- Turns one arm of a robotic lamp about its lower pivot. It lies flat between the arm's two bars and moves with them.
- Driven by a pinion of 12 teeth, module 2.5, pressure angle 25°, at 45 mm centres; the ratio wanted is 2:1.
- Pivot: a 4 mm sleeve. Each bar has a 3.2 mm hole 13 mm from the pivot, on its centreline.
- The rim passes between two strips that are 7 mm apart. A disc between those strips comes within 33.5 mm of the pivot.
- Torque: 1.2 N·m when lifting, 3.15 N·m if the servo stalls.
- Travel up to 90°, slow, dry, indoors.
- Twenty a year.

With 24 teeth the ratio is 2:1 and the pitch circle 60 mm. Laser-cut plywood, 5 mm thick, runs in the 7 mm gap with 1 mm on each side.

Wood needs thick roots. The 25° flanks and 0.7 mm root rounding leave about 5 mm of tooth at the foot. Stall puts 3.15 / 0.030 = 105 N on a tooth; taken at the tip, that bends the foot with about 22 MPa. Lifting asks 40 N and 8 MPa.

The addendum is cut to 0.8 of the module. The tips then lie at radius 32 and clear the disc by 1.5 mm.

A 3.2 mm hole 13 mm from the centre takes a bolt through both bars, beside the glue. It lies in line with a tooth, so the gear's angle to the bar is fixed. The pivot is reamed to 4.05 mm.

The part in FreeCAD (millimetres):

```python
"""Gear."""

import math

import FreeCAD as App
import Part
from FreeCAD import Vector


def polar(radius, angle):
    return Vector(radius * math.cos(math.radians(angle)), radius * math.sin(math.radians(angle)), 0)


M3_FIT = 3.2  # locates a bolt
LEAD_IN = 0.4
PLY = 5  # birch
PIVOT_HOLE = 4.05
TIE = 13  # from a gear's pivot to the bolt that ties it to its bars
MODULE, BACKLASH, ROOT_ROUND = 2.5, 0.25, 0.7
GEAR = (24, 25, 0, 0.8, 1.25)


def gear_sketch(teeth, turn=0):
    """An involute spur gear with rounded roots, and a tooth at the angle turn."""
    count, pressure, shift, addendum, dedendum = teeth
    pitch_r, alpha = MODULE * count / 2, math.radians(pressure)
    base_r = pitch_r * math.cos(alpha)
    tip_r = pitch_r + MODULE * (addendum + shift)
    root_r = pitch_r - MODULE * (dedendum - shift)
    thickness = MODULE * (math.pi / 2 + 2 * shift * math.tan(alpha)) - BACKLASH / 2

    def half(r):
        roll = math.acos(base_r / r)
        return math.degrees(thickness / (2 * pitch_r) + math.tan(alpha) - alpha - math.tan(roll) + roll)

    step, foot_r, spread = 360 / count, root_r + ROOT_ROUND, math.degrees(ROOT_ROUND / root_r)
    bulge = 1 - math.sqrt(0.5)
    edges = []
    for at in (turn + step * k for k in range(count)):
        sides = []
        for hand in (-1, 1):
            root = Part.Arc(*[polar(root_r + ROOT_ROUND * up, at + hand * (half(foot_r) + spread * out)) for up, out in ((0, 1), (bulge, bulge), (1, 0))])
            flank = Part.Arc(*[polar(r, at + hand * half(r)) for r in (foot_r, 0.6 * foot_r + 0.4 * tip_r, tip_r)])
            sides.append([root.toShape(), flank.toShape()])
        tip = Part.LineSegment(polar(tip_r, at - half(tip_r)), polar(tip_r, at + half(tip_r))).toShape()
        gap = Part.LineSegment(polar(root_r, at + half(foot_r) + spread), polar(root_r, at + step - half(foot_r) - spread)).toShape()
        edges += [*sides[0], tip, *reversed(sides[1]), gap]
    return Part.Face(Part.Wire(edges))


def pivot_holes(part, points):
    """Reamed for the sleeves, with a lead-in on the face that they enter."""
    for p in points:
        part = part.cut(Part.makeCylinder(PIVOT_HOLE / 2, PLY, p))
        part = part.cut(Part.makeCone(PIVOT_HOLE / 2, PIVOT_HOLE / 2 + LEAD_IN, LEAD_IN, p + Vector(0, 0, PLY - LEAD_IN)))
    return part


gear = gear_sketch(GEAR).extrude(Vector(0, 0, PLY))
gear = gear.cut(Part.makeCylinder(M3_FIT / 2, PLY, Vector(TIE, 0, 0)))
gear = pivot_holes(gear, [Vector()])

result = gear
Part.show(result)
```
